We need the hard centre of a toy robot's wheel, 10,000 a year. Children push it on the shaft and pull it off again, many times.

Datum: the tyre's inner side, z outward, in mm.

- Tyre: rubber, 26 wide. Its two beads are 1.3 thick with a bore of 46.8, each 1.5 in from a side. Outside the beads it opens to 51, and between them it is clear to 60. It has to hold without glue.
- Shaft: 5.4 across with two flats 3.7 apart, from z -1 to z 7. Below z -1 it is round, and this shoulder stops the wheel.
- The gearbox's face is at z -2. Gearbox nuts and screw ends reach z 2.4, between 8 and 15 from the axis.
- Torque: 0.09 N m with the wheel held.
- Fitting force: about 40 N, whatever the moulding's variation.
- Nothing may stand out beyond the tyre's outer side.

The hub decides this part. A press fit on the whole shaft would swing from loose to immovable with moulding variation. I let the socket clear the shaft by 0.1 mm; its flats carry the torque. Two ribs, 0.3 mm wide, stand on the rounds with 5.25 mm between their crests, and crush against the 5.4 mm shaft. I expect 30 to 40 N at the first fitting, to be tested. The ribs stay crushed and wear, so the grip will fall with use: the test must push one wheel on and pull it off many times, as children do. The socket is 8.5 mm deep, so the shaft never bottoms.

The barrel is 47.8 mm across, which stretches the beads by 2%. Each bead sits in a 1.4 mm groove between a 51 mm lip and a low rib. These grooves are undercuts, so the mould needs two slides.

ABS gives a stiff rim with a good surface. Barrel walls are 1.2 to 1.6 mm, and the five-pointed star of spokes is cored from behind to avoid sink marks. It lies at the outer side, which leaves the inside hollow for the gearbox's nuts and screws. Cores that ended 19.5 mm from the axis would leave the spokes' tips solid, up to 4.2 mm thick and likely to show sink marks. So the cores run on to the barrel, and their roof slopes with the tips to keep a 1.5 mm skin.

The part in FreeCAD (millimetres):

```python
"""Rim."""

import FreeCAD as App
import Part
from FreeCAD import Vector
from math import atan2, cos, degrees, hypot, pi, radians, sin, tan

DRAFT = 0.6  # degrees, on moulded walls
SPOKE_DRAFT = 3
EDGE_R = 0.5  # on moulded edges that show
WHEEL_W = 26
SIDEWALL = 2.8
RIM_D, BARREL_D, RIM_WALL, LIP_W, REBATE = 51, 47.8, 1.5, 1.5, 0.5
BEAD_RIB_H, BEAD_RIB_W = 1.2, 1.2
LEDGE_D, LEDGE_Z = 40, 20
SPOKES, SPOKE_Z, SPOKE_ROOT_R, SPOKE_TIP_R, SPOKE_TIP_W, SPOKE_FILLET = 5, 24.2, 11.2, 22.8, 6.4, 1.5
CORE_TIP_R, CORE_TIP_W = 24.7, 5.4  # the spokes' sides, run on so that their cores reach the barrel
DIMPLE_R, DIMPLE_D = 15, 2.2
DISH_D, DISH_FLOOR_D, DISH_Z = 18, 15, 18.7
HUB_CAP_D, HUB_CAP_H, STUD_R, STUD_D, STUD_H = 9.6, 2, 6.15, 1.5, 1.5
HUB_D, HUB_OUT, HUB_CORE_D, HUB_SOCKET_L = 8, 1, 3.2, 8.5
HUB_PLAY = 0.1  # the socket clears the shaft's rounds and flats; the flats carry the torque
HUB_GRIP, HUB_RIB_W, HUB_RIB_Z = 0.15, 0.3, (2, 3.5)  # two crush ribs, as moulded, with their ramp from the mouth: meant to let a wheel go on and off with about 40 N
SHAFT_D = 5.4
SHAFT_FLATS = 3.7

ORIGIN, UP = Vector(0, 0, 0), Vector(0, 0, 1)


def polar(r, angle, z=0):
    return Vector(r * cos(angle), r * sin(angle), z)


def lean(height, draft=DRAFT):
    return height * tan(radians(draft))


def outline(corners, radii):
    """Closed wire through the corners, each rounded to its radius (0: sharp)."""
    arcs = []
    for i, (corner, radius) in enumerate(zip(corners, radii)):
        back = (corners[i - 1] - corner).normalize()
        ahead = (corners[(i + 1) % len(corners)] - corner).normalize()
        if radius:
            half = back.getAngle(ahead) / 2
            reach = radius / tan(half)
            middle = corner + (back + ahead).normalize() * (radius / sin(half) - radius)
            arcs.append((corner + back * reach, middle, corner + ahead * reach))
        else:
            arcs.append((corner, None, corner))
    edges = []
    for i, (start, middle, end) in enumerate(arcs):
        if middle is not None:
            edges.append(Part.Arc(start, middle, end).toShape())
        edges.append(Part.LineSegment(end, arcs[(i + 1) % len(arcs)][0]).toShape())
    return Part.Wire(edges)


def turned(*points, arc=360):
    """Solid of revolution about Z, from (r, z) or (r, z, corner radius)."""
    corners = [Vector(p[0], 0, p[1]) for p in points]
    radii = [p[2] if len(p) > 2 else 0 for p in points]
    return Part.Face(outline(corners, radii)).revolve(ORIGIN, UP, arc)


def star(tip_r, tip_w, z, inset=0, root_fillet=0):
    corners = []
    for k in range(SPOKES):
        angle, tip = 2 * pi * k / SPOKES, atan2(tip_w / 2, tip_r)
        corners += [polar(tip_r, angle - tip, z), polar(tip_r, angle + tip, z), polar(SPOKE_ROOT_R, angle + pi / SPOKES, z)]
    moved = []
    for i, corner in enumerate(corners):
        n1 = UP.cross((corner - corners[i - 1]).normalize())
        n2 = UP.cross((corners[(i + 1) % len(corners)] - corner).normalize())
        moved.append(corner + (n1 + n2) * (inset / (1 + n1.dot(n2))))
    root = root_fillet + inset if root_fillet else 0
    return outline(moved, [0, 0, root] * SPOKES)


lip, barrel, bore = RIM_D / 2, BARREL_D / 2, BARREL_D / 2 - RIM_WALL
ledge_top, rib = LEDGE_Z + RIM_WALL, SIDEWALL + 0.1
groove = [(lip, 0), (lip, LIP_W - 0.2), (barrel, LIP_W), (barrel, rib), (barrel + BEAD_RIB_H, rib + 0.15), (barrel + BEAD_RIB_H, rib + BEAD_RIB_W - 0.15), (barrel, rib + BEAD_RIB_W)]
crest, floor = (SHAFT_D - HUB_GRIP) / 2, (SHAFT_D + HUB_PLAY) / 2
mouth = floor + lean(HUB_SOCKET_L)
rib_arc = degrees(HUB_RIB_W / crest)
crush_rib = turned((mouth, HUB_RIB_Z[0]), (mouth, HUB_SOCKET_L), (crest, HUB_SOCKET_L), (crest, HUB_RIB_Z[1]), arc=rib_arc)

# socket for the TT shaft: parallel flats, drafted rounds
flats = SHAFT_FLATS + HUB_PLAY
socket = Part.makeCone(mouth, floor, HUB_SOCKET_L).common(
    Part.makeBox(flats, HUB_D, HUB_SOCKET_L, Vector(-flats / 2, -HUB_D / 2, 0)))

# cores of the spokes, out to the barrel
skin = 1.5 * RIM_WALL  # measured along the radius, it leaves RIM_WALL square to the tips' slope
core_h = SPOKE_Z - LEDGE_Z - RIM_WALL
core_lean = lean(core_h, SPOKE_DRAFT)
core_base = Vector(0, 0, LEDGE_Z)
core_in, core_out = DISH_D / 2 + RIM_WALL, bore - 0.05
cores = Part.makeLoft([star(CORE_TIP_R, CORE_TIP_W, LEDGE_Z, RIM_WALL),
                       star(CORE_TIP_R, CORE_TIP_W, LEDGE_Z + core_h, RIM_WALL + core_lean)], True, True)
cores = cores.common(Part.makeCone(core_out, core_out - core_lean, core_h, core_base))
cores = cores.cut(Part.makeCone(core_in, core_in + core_lean, core_h, core_base))
# their roof slopes with the tips
cores = cores.cut(turned((bore - 1.4 - skin, SPOKE_Z), (lip - skin, SPOKE_Z - 4), (lip - skin, SPOKE_Z)))

# the star of spokes, sloping off at its tips
rim = Part.makeLoft([star(SPOKE_TIP_R, SPOKE_TIP_W, LEDGE_Z, 0, SPOKE_FILLET),
                     star(SPOKE_TIP_R, SPOKE_TIP_W, SPOKE_Z, lean(SPOKE_Z - LEDGE_Z, SPOKE_DRAFT), SPOKE_FILLET)], True, True)
rim = rim.makeFillet(EDGE_R, [e for e in rim.Edges if e.BoundBox.ZMin > SPOKE_Z - 0.01])
rim = rim.cut(turned((bore - 1.4, SPOKE_Z), (lip, SPOKE_Z - 4), (lip, SPOKE_Z)))

# barrel, with a groove for each bead
rim = rim.fuse(turned(
    *groove, *[(r, WHEEL_W - z) for r, z in reversed(groove[1:])], (lip, WHEEL_W, EDGE_R),
    (barrel, WHEEL_W), (barrel - 0.1, WHEEL_W - REBATE), (bore + 0.3, WHEEL_W - REBATE, EDGE_R),
    (bore, ledge_top + 0.6), (LEDGE_D / 2 + 0.1, ledge_top), (LEDGE_D / 2, LEDGE_Z), (bore, LEDGE_Z),
    (bore + lean(LEDGE_Z) + 0.1, 0))).removeSplitter()
rim = rim.cut(cores)  # cored from behind, through the ledge

# back of the dish, and the hub
rim = rim.fuse(turned(
    (0, -HUB_OUT), (HUB_D / 2, -HUB_OUT), (HUB_D / 2 + lean(DISH_Z) + 0.1, DISH_Z - RIM_WALL),
    (DISH_FLOOR_D / 2 + RIM_WALL - 0.4, DISH_Z - RIM_WALL), (DISH_FLOOR_D / 2 + RIM_WALL + 0.4, LEDGE_Z),
    (0, LEDGE_Z))).removeSplitter()

# dish
rim = rim.cut(turned(
    (0, DISH_Z + HUB_CAP_H), (HUB_CAP_D / 2 - 0.1, DISH_Z + HUB_CAP_H, 0.7), (HUB_CAP_D / 2, DISH_Z),
    (DISH_FLOOR_D / 2, DISH_Z, EDGE_R), (DISH_D / 2, SPOKE_Z), (0, SPOKE_Z))).removeSplitter()
rim = rim.makeFillet(EDGE_R, [e for e in rim.Edges if isinstance(e.Curve, Part.Circle) and abs(e.Curve.Radius - DISH_D / 2) < 0.01])

stud = Part.makeCone(STUD_D / 2, STUD_D / 2 - 0.1, STUD_H)
stud = stud.makeFillet(EDGE_R, [e for e in stud.Edges if e.BoundBox.ZMin > STUD_H - 0.01])
studs = [stud.translated(polar(STUD_R, radians(15 + 90 * k), DISH_Z)) for k in range(4)]
rim = rim.multiFuse(studs).removeSplitter()

for k in range(SPOKES):
    rim = rim.cut(Part.makeCone(DIMPLE_D / 4, DIMPLE_D / 2, 0.4, polar(DIMPLE_R, 2 * pi * k / SPOKES, SPOKE_Z - 0.4)))

rim = rim.cut(socket.translated(Vector(0, 0, -HUB_OUT))).removeSplitter()
rim = rim.makeChamfer(0.3, [e for e in rim.Edges if e.BoundBox.ZMax < -HUB_OUT + 0.01
                            and all(hypot(v.X, v.Y) < HUB_D / 2 - 0.1 for v in e.Vertexes)])

# a crush rib on each round
crush_rib = crush_rib.translated(Vector(0, 0, -HUB_OUT))
rim = rim.multiFuse([crush_rib.rotated(ORIGIN, UP, start - rib_arc / 2) for start in (90, 270)]).removeSplitter()

rim = rim.cut(Part.makeCone(HUB_CORE_D / 2, HUB_CORE_D / 2 - 0.2, DISH_Z - HUB_SOCKET_L + HUB_OUT + 0.5,
                            Vector(0, 0, HUB_SOCKET_L - HUB_OUT)))

result = rim.removeSplitter()
Part.show(result)
```
